- Bolts a robot's flat gearmotor to a chassis plate, and leads motor heat into it.
- Datum: middle of the gearbox's wheel-side face, 64.4 x 38.
- Gearbox: M3 threads on 50 x 26.5. A round boss, 13.3 across at its root with the fillet, stands 18.5 from the middle; it is at the left end on one side of the robot and at the right on the other. The same bracket must serve both.
- Tyre: its side runs 5 mm in front of the gearbox face.
- Plate: parallel to the wheel axis, 24 from the datum. M3 holes 56.5 apart lie 7.5 behind the gearbox face, and 28.5 apart lie 15.5 behind. Nuts go on the gearbox side.
- Load: 20 N weight and up to 30 N of drive at the wheel, 18.5 in front of the face.
- 30,000 a year.

Two flat faces at a right angle, thin, cheap and able to conduct heat: that is a bent steel angle. At 30,000 a year a progressive die pierces, notches and bends it, and powder coat keeps off rust.

The sheet is 1.5 mm, which leaves 3.5 to the tyre. Under the weight, the weakest section is the foot across its wider pair of holes: 20 N x 26 mm / (57.2 x 1.5² / 6) = 24 MPa, which leaves room for the drive force and for knocks.

The upright has two 14 mm holes, one for each position of the boss, and everything is symmetrical about its middle. Turning the gearmotor half a turn then makes the other hand from the same part.

The foot turns back under the gearbox, so it adds nothing on the wheel side. It leaves 3.5 mm there, and an M3 nut needs 2.4. Free corners are rounded to R11.

CAD program (FreeCAD, mm):

```python
"""Bracket. The upright lies on z = 0 to its thickness, centred on the case; the foot, at +Y, points to -Z."""

import math
import FreeCAD as App
import Part
from FreeCAD import Vector

CASE_X = -18.5
MOUNT_X = 50
MOUNT_Y = 26.5
MOUNT_CLEAR = 3.4
BRACKET_W, BRACKET_T, BRACKET_R, BRACKET_BEND_R = 64, 1.5, 11, 1.5
BRACKET_TOP, FOOT_DROP, FOOT_L = 19, 24, 20.6
FOOT_HOLES = ((28.5, 17), (56.5, 9))  # span of each pair, and its distance from the upright's wheel-side face, BRACKET_T in front of the gearbox's
BOSS_HOLE_D = 14  # one for the left and one for the right side of a chassis

toe = BRACKET_T - FOOT_L
x = -BRACKET_W / 2
outer_r = BRACKET_BEND_R + BRACKET_T
bend = Vector(x, FOOT_DROP - outer_r, -BRACKET_BEND_R)  # centre of both bend radii
diagonal = Vector(0, math.sqrt(0.5), math.sqrt(0.5))

inner_start = bend + Vector(0, 0, BRACKET_BEND_R)
inner_end = bend + Vector(0, BRACKET_BEND_R, 0)
outer_start = bend + Vector(0, outer_r, 0)
outer_end = bend + Vector(0, 0, outer_r)
top_back = Vector(x, -BRACKET_TOP, 0)
top_front = Vector(x, -BRACKET_TOP, BRACKET_T)
toe_inner = Vector(x, FOOT_DROP - BRACKET_T, toe)
toe_outer = Vector(x, FOOT_DROP, toe)

angle = Part.Wire([
    Part.LineSegment(top_back, inner_start).toShape(),
    Part.Arc(inner_start, bend + diagonal * BRACKET_BEND_R, inner_end).toShape(),
    Part.LineSegment(inner_end, toe_inner).toShape(),
    Part.LineSegment(toe_inner, toe_outer).toShape(),
    Part.LineSegment(toe_outer, outer_start).toShape(),
    Part.Arc(outer_start, bend + diagonal * outer_r, outer_end).toShape(),
    Part.LineSegment(outer_end, top_front).toShape(),
    Part.LineSegment(top_front, top_back).toShape(),
])
bracket = Part.Face(angle).extrude(Vector(BRACKET_W, 0, 0))

# the four corners are the only edges as short as the sheet is thick
corners = [e for e in bracket.Edges if abs(e.Length - BRACKET_T) < 1e-4]
bracket = bracket.makeFillet(BRACKET_R, corners)

holes = []
for side in (-1, 1):
    for end in (-1, 1):
        holes.append(Part.makeCylinder(MOUNT_CLEAR / 2, BRACKET_T, Vector(side * MOUNT_X / 2, end * MOUNT_Y / 2, 0)))
    holes.append(Part.makeCylinder(BOSS_HOLE_D / 2, BRACKET_T, Vector(side * CASE_X, 0, 0)))
    for span, back in FOOT_HOLES:
        base = Vector(side * span / 2, FOOT_DROP - BRACKET_T, BRACKET_T - back)
        holes.append(Part.makeCylinder(MOUNT_CLEAR / 2, BRACKET_T, base, Vector(0, 1, 0)))

result = bracket.cut(holes)
Part.show(result)
```
